We need 12,000 motor shafts a year for a small outrunner that drives a propeller directly. All heights are from the motor's mounting face.

- Two ball bearings, 3.175 mm bore and 3.571 mm wide, one starting at 0, the other ending at 23.3 mm. The shaft slides into them.
- The rotor's cap is pressed on from above; its 3.145 mm bore runs from 24.8 to 29 mm. It must stop at a set height; its counterbore is 4.2 mm wide and 0.8 mm deep, from 24 mm.
- A propeller collet, 3.175 mm bore, covers the shaft from 29.6 mm; its bore ends at 40.6 mm.
- Propeller thrust of 8.3 N and a 4 N spring both pull the shaft upward, and the lower bearing's inner ring must hold it.
- Below the face there is 3 mm of depth in an 8 mm hole.
- Torque: 0.15 N m at peak. Used outdoors.

At 3.17 mm diameter the shaft slides into both bearings with 0.005 mm of play and still presses into the cap by 0.025 mm. Fits this close need grinding, so the ends and groove are turned first, then the piece is hardened and plunge-ground. Stainless 420 hardens and resists damp air.

Grinding leaves a collar, 4 mm across and 0.8 mm high, at 24 mm. The cap comes to rest on it, which fixes the rotor's height without measuring.

A groove of 2.3 mm diameter just under the lower bearing takes an E-clip. The clip carries 12.3 N, only 3 MPa in the groove's section. Torque doesn't pass there; it runs between cap and collet, where 0.15 N m gives 24 MPa of shear.

The shaft reaches from -2 to 40 mm, so the collet covers its last 10.4 mm and the foot stays inside the hole. Both ends have 0.3 mm chamfers for assembly.

The part in CadQuery (millimetres):

```python
"""Shaft."""

import cadquery as cq

CAP_CEILING = 24
SHAFT_D, SHAFT_FOOT, SHAFT_TOP = 3.17, -2, 40
STOP_D = 4
STOP_H = 0.8
CLIP_GROOVE, CLIP_GROOVE_W, CLIP_T = 2.3, 0.7, 0.6  # DIN 6799


def ring(outer, inner, length):
    return cq.Workplane("XY").circle(outer / 2).circle(inner / 2).extrude(length)


shaft = (
    cq.Workplane("XY", origin=(0, 0, SHAFT_FOOT))
    .circle(SHAFT_D / 2)
    .extrude(SHAFT_TOP - SHAFT_FOOT)
    .edges("%CIRCLE")
    .chamfer(0.3)
)
stop = (
    cq.Workplane("XY", origin=(0, 0, CAP_CEILING))
    .circle(STOP_D / 2)
    .extrude(STOP_H)
)
clip_groove = ring(SHAFT_D + 1, CLIP_GROOVE, CLIP_GROOVE_W).translate((0, 0, -CLIP_T))

result = shaft.union(stop).cut(clip_groove)
```
